Below the elbow, each arm of a toy robot wears a gold ribbed cuff, and this is it. The forearm is a hollow ABS box, 16 mm from inner to outer face and 18.6 mm from front to back; front and back lean in by 1° toward the outer face. Round the front, outside and back runs a waist 0.8 mm deep and 13.8 mm long at the inner face; its ends open by 0.6° each toward the outer face, where it is 14.2 mm long. The inner side is closed later by a lid and must stay clear. The cuff goes on from the outside before that. It should stand out no further than the fist, which reaches 3.6 mm beyond the forearm's outer face. One design should serve the left and right arms. There is no load but handling and drops from 0.85 m; it must not come off. Yearly need: 200,000.

Since the inner side must stay clear and the cuff comes from outside, it is a U with two legs. It is injection moulded in ABS, which cements well to the ABS arm, and painted gold with the cemented faces masked.

The band is 13.6 mm long at the ends of its legs, 0.1 short of the waist at each end. Its own ends are drafted by 0.6° too, so at the outer face it is 13.3 mm long, with a gap of 0.4 mm at each end. Its inner faces leave 0.03 mm for cement. The waist's ends take any pull along the arm, so the cement only has to stop it from sliding off sideways. The legs end 0.6 mm before the arm's inner face.

Five ribs, each 1.9 mm wide at the ends of the legs and 1.6 mm across the outside, stand 1.1 mm above the forearm, well inside the fist's reach. Between them the band is about 0.9 mm thick. Their corners are rounded for the fingers and the paint. Front and back are alike, so turning the piece over fits it to the other arm.

CAD program (CadQuery, mm):

```python
"""Elbow band, as it sits on the left arm. x runs outward from the toy's mid plane (the arm's inner face is at 35.8),
y along the forearm from the elbow to the hand, and z from the forearm's front face to its back."""

import math
import cadquery as cq

DRAFT = 1  # degrees, on faces that show
RIB_DRAFT = 0.6  # degrees, on ribs, bosses and bores
ARM_DEPTH = 18.6
ARM_IN, ARM_OUT = 35.8, 51.8
ELBOW_BAND, ELBOW_WAIST = (0.7, 14.3), 0.8  # from and to along the forearm; depth of its seat
ELBOW_RIBS, ELBOW_RIB_W, ELBOW_RIB_H, ELBOW_BAND_FOOT = 5, 1.9, 1.1, ARM_IN + 0.6


def slope(angle):
    """Rise over run."""
    return math.tan(math.radians(angle))


def elbow_section(along, outward, foot):
    """The forearm's section in its own frame, from x = foot, with its front, outside and back moved outward."""
    top = ARM_OUT + outward
    front = [(x, (x - ARM_IN) * slope(DRAFT) - outward) for x in (foot, top)]
    back = [(x, ARM_DEPTH - z) for x, z in reversed(front)]
    return cq.Workplane("XZ", origin=(0, along, 0)).polyline(front + back).close()


def elbow_wrap(start, width, outward, inward, foot, angle=RIB_DRAFT):
    """A U round the front, outside and back of the forearm, in its frame; it narrows from its foot by angle."""
    limits = (
        cq.Workplane("YZ", origin=(foot, start + width / 2, ARM_DEPTH / 2))
        .rect(width, 40)
        .extrude(20, taper=angle)
    )
    return (
        elbow_section(start - 1, outward, foot)
        .extrude(-width - 2)
        .cut(elbow_section(start - 1, -inward, foot - 1).extrude(-width - 2))
        .intersect(limits)
    )


(start, end), foot = ELBOW_BAND, ELBOW_BAND_FOOT
pitch = (end - start - ELBOW_RIB_W) / (ELBOW_RIBS - 1)


def is_outer(edge):
    """Whether an edge runs round the outside of a rib."""
    center = edge.Center()
    outside = center.x > ARM_OUT + 0.5 or abs(center.z - ARM_DEPTH / 2) > ARM_DEPTH / 2 + 0.5
    return outside and abs(edge.tangentAt(0.5).y) < 0.1


rib = (
    elbow_wrap(start, ELBOW_RIB_W, ELBOW_RIB_H, ELBOW_WAIST - 0.03, foot)
    .edges("|Y")
    .edges(">X")
    .fillet(0.8)
    .edges()
    .filter(is_outer)
    .fillet(0.55)
)

band = elbow_wrap(start, end - start, 0.15, ELBOW_WAIST - 0.03, foot)
for k in range(ELBOW_RIBS):
    band = band.union(rib.translate((0, k * pitch, 0)))

result = band
```
